The carriage of an electric actuator joins the ball nut to the push rod and keeps both from turning. Measure from the screw's axis and the carriage's front face.

- Ball nut: 32 x 40 mm, on a 16 mm screw, with a grease groove 5 mm and a top flat 27 mm behind its front end.
- Rod: M35 x 1.5 over 12 mm, then a 7 mm pilot of 32 mm. A 2 mm ring lies between it and the nut.
- Two rows of 4 mm balls, 23 mm to each side and 23.5 mm below the axis, 52 mm loaded, from 12 to 64 mm back. The fixed tracks' faces are at ±23.5 mm.
- Ball return below, 3.5 mm thick above the balls' centres: M3 screws at ±13 mm, 18 and 58 mm back; 3 mm pegs midway between them.
- Room: 27 mm above the axis, 64 mm long. Grease guns come from either side with the rod drawn in, 26 mm back and 19.5 to 26 mm above the axis.
- Load: 420 N along the axis, 1.5 N m about it.
- 2,000 a year.

Hard ball tracks and tough threads are wanted in one piece, so it is milled from 16MnCr5. Only the ribs are case hardened, and their tracks are then ground.

The body is 45 mm wide, which leaves 1 mm to the fixed tracks. Two ribs, 6 mm wide and 52 mm long, hang below it and carry gothic-arch grooves, so each row holds load both ways: 1.5 / 0.046 = 33 N.

Rod thread, pilot seat and nut seat lie on one axis and are cut in one set-up. Lengths add up from the front: 12 + 7 + 2 + 40 = 61 mm. The last 3 mm of the 64 mm body is the shoulder against which the rod clamps the nut. A hole on top takes a set screw onto the nut's flat.

Two M4 nipple threads sit 22.5 mm above the axis. They meet a 5 mm upright hole that crosses the nut's groove and goes on down to the ball return.

CAD program (CadQuery, mm):

```python
"""Slider: the carriage. x runs across, y rearward from its front face, z up; the screw's axis lies at z = 37."""

import math
import cadquery as cq

AXIS = 37
PITCH = {2.5: 0.45, 3: 0.5, 4: 0.7, 5: 0.8, 6: 1, 16: 2}
BREAK, LEAD_IN = 0.3, 0.5
BALL_D, BALL_X, BALL_Z, BALL_GAP = 4, 23, 13.5, 0.5
ARCH_R = 0.53 * BALL_D
CONTACT = 45
ROOT_W = 1.5
RIB_ROOT = 2.4
MOUTH_D, MOUTH_L = 4.8, 1  # lead-in at each end of a track
SLIDER_L, SLIDER_BOTTOM, SLIDER_TOP, NOSE_L = 64, 17, 63, 21
SLIDER_W = 2 * (BALL_X - BALL_GAP)
RIB_X = 16.5
RIB_L = 52
RIB_BOTTOM = 10
NUT_D = 32
NUT_L = 40
RING_T = 2
SLIDER_EXIT = 20
NIPPLE_Y, NIPPLE_Z, GREASE_D, NUT_SCREW_Y = 26, 59.5, 5, 48
CASE_SCREW_X = 13
CASE_SCREW_Y = (18, 58)
PEG_D = 3
PEG_L = 2.5
ROD_D = 35
ROD_THREAD_L = 12
ROD_PILOT_L = 7
FINE = 1.5


def front(y):
    """A face at y that looks forward; its coordinates are x and z."""
    return cq.Workplane("XZ", origin=(0, y, 0))


def rear(y):
    """A face at y that looks rearward; its coordinates are -x and z."""
    return cq.Workplane(cq.Plane((0, y, 0), (-1, 0, 0), (0, 1, 0)))


def under(z):
    """A face at z that looks down; its coordinates are -x and y."""
    return cq.Workplane(cq.Plane((0, 0, z), (-1, 0, 0), (0, 0, -1)))


def side(x, y, z):
    """A place on a side face, looking outward."""
    return cq.Workplane(cq.Plane((x, y, z), (0, 1, 0), (math.copysign(1, x), 0, 0)))


def both(*spots):
    """Each spot on the right and on the left."""
    return [(way * x, v) for x, v in spots for way in (1, -1)]


CASE_SCREWS = both(*[(CASE_SCREW_X, y) for y in CASE_SCREW_Y])
RIB_Y = SLIDER_L - RIB_L
RETURN_L = RIB_L + 2 * RIB_Y
PEGS = both((CASE_SCREW_X, RETURN_L / 2))
CASE_TAP = (3, 5.5, 6.5)
NIPPLE_TAP = (4, 6.5)


def tapped(spots, size, depth, core_depth):
    return spots.cboreHole(size - PITCH[size], size, depth, core_depth)


def track(root):
    """A gothic arch around the ball's centre, open to the right: two arcs that touch the ball at the contact angle, with no play, and a relief between them."""
    shift, angle = ARCH_R - BALL_D / 2, math.radians(CONTACT)
    x, dz = BALL_X + shift * math.cos(angle), shift * math.sin(angle)
    lower = front(RIB_Y).moveTo(x, BALL_Z - dz).circle(ARCH_R).extrude(-RIB_L)
    upper = front(RIB_Y).moveTo(x, BALL_Z + dz).circle(ARCH_R).extrude(-RIB_L)
    relief = front(RIB_Y).moveTo(BALL_X - root / 2, BALL_Z).slot2D(root, ROOT_W).extrude(-RIB_L)
    return lower.intersect(upper).union(relief)


THROAT_D = BALL_D - 0.2
NUT_SEAT = ROD_THREAD_L + ROD_PILOT_L + RING_T + NUT_L

# The slider's front part, which is round on top.
slider = (
    front(0)
    .moveTo(-SLIDER_W / 2, SLIDER_BOTTOM)
    .lineTo(SLIDER_W / 2, SLIDER_BOTTOM)
    .lineTo(SLIDER_W / 2, AXIS)
    .threePointArc((0, AXIS + SLIDER_W / 2), (-SLIDER_W / 2, AXIS))
    .close()
    .extrude(-NOSE_L)
)
body = cq.Workplane("XY", origin=(0, NOSE_L, SLIDER_BOTTOM)).box(
    SLIDER_W, SLIDER_L - NOSE_L, SLIDER_TOP - SLIDER_BOTTOM, centered=(True, False, False)
)
ribs = (
    cq.Workplane("XY", origin=(0, 0, RIB_BOTTOM))
    .pushPoints(both(((RIB_X + SLIDER_W / 2) / 2, RIB_Y + RIB_L / 2)))
    .box(SLIDER_W / 2 - RIB_X, RIB_L, SLIDER_BOTTOM - RIB_BOTTOM, centered=(True, True, False))
)
slider = slider.union(body).union(ribs)

rib_track = track(RIB_ROOT)
slider = slider.cut(rib_track).cut(rib_track.mirror("YZ"))
mouth = cq.Solid.makeCone(
    MOUTH_D / 2, THROAT_D / 2, MOUTH_L, pnt=cq.Vector(0, 0, 0), dir=cq.Vector(0, 0, -1)
)
for face in (front(RIB_Y), rear(SLIDER_L)):
    slider = (
        slider.copyWorkplane(face)
        .pushPoints(both((BALL_X, BALL_Z)))
        .cutEach(lambda loc: mouth.moved(loc), True)
    )

slider = (
    slider.copyWorkplane(front(0))
    .pushPoints([(0, AXIS)])
    .hole(SLIDER_EXIT, SLIDER_L)
    .pushPoints([(0, AXIS)])
    .hole(NUT_D, NUT_SEAT)
    .pushPoints([(0, AXIS)])
    .hole(ROD_D - FINE, ROD_THREAD_L + 2 * FINE)
    .pushPoints([(0, AXIS)])
    .cskHole(ROD_D, ROD_D + 2 * LEAD_IN, 90, ROD_THREAD_L + 0.5)
)

slider = tapped(slider.copyWorkplane(under(SLIDER_BOTTOM)).pushPoints(CASE_SCREWS), *CASE_TAP)
slider = (
    slider.pushPoints(PEGS)
    .cskHole(PEG_D + 0.1, PEG_D + 0.1 + 2 * BREAK, 90, PEG_L + 0.5)
    .pushPoints([(0, NIPPLE_Y)])
    .hole(GREASE_D, NIPPLE_Z - SLIDER_BOTTOM)
)

for x, z in both((SLIDER_W / 2, NIPPLE_Z)):
    spot = slider.copyWorkplane(side(x, NIPPLE_Y, z)).pushPoints([(0, 0)])
    slider = tapped(spot, *NIPPLE_TAP, SLIDER_W / 2)

slider = (
    slider.copyWorkplane(cq.Workplane("XY", origin=(0, 0, SLIDER_TOP)))
    .pushPoints([(0, NUT_SCREW_Y)])
    .hole(6, SLIDER_TOP - AXIS)
)

result = slider
```
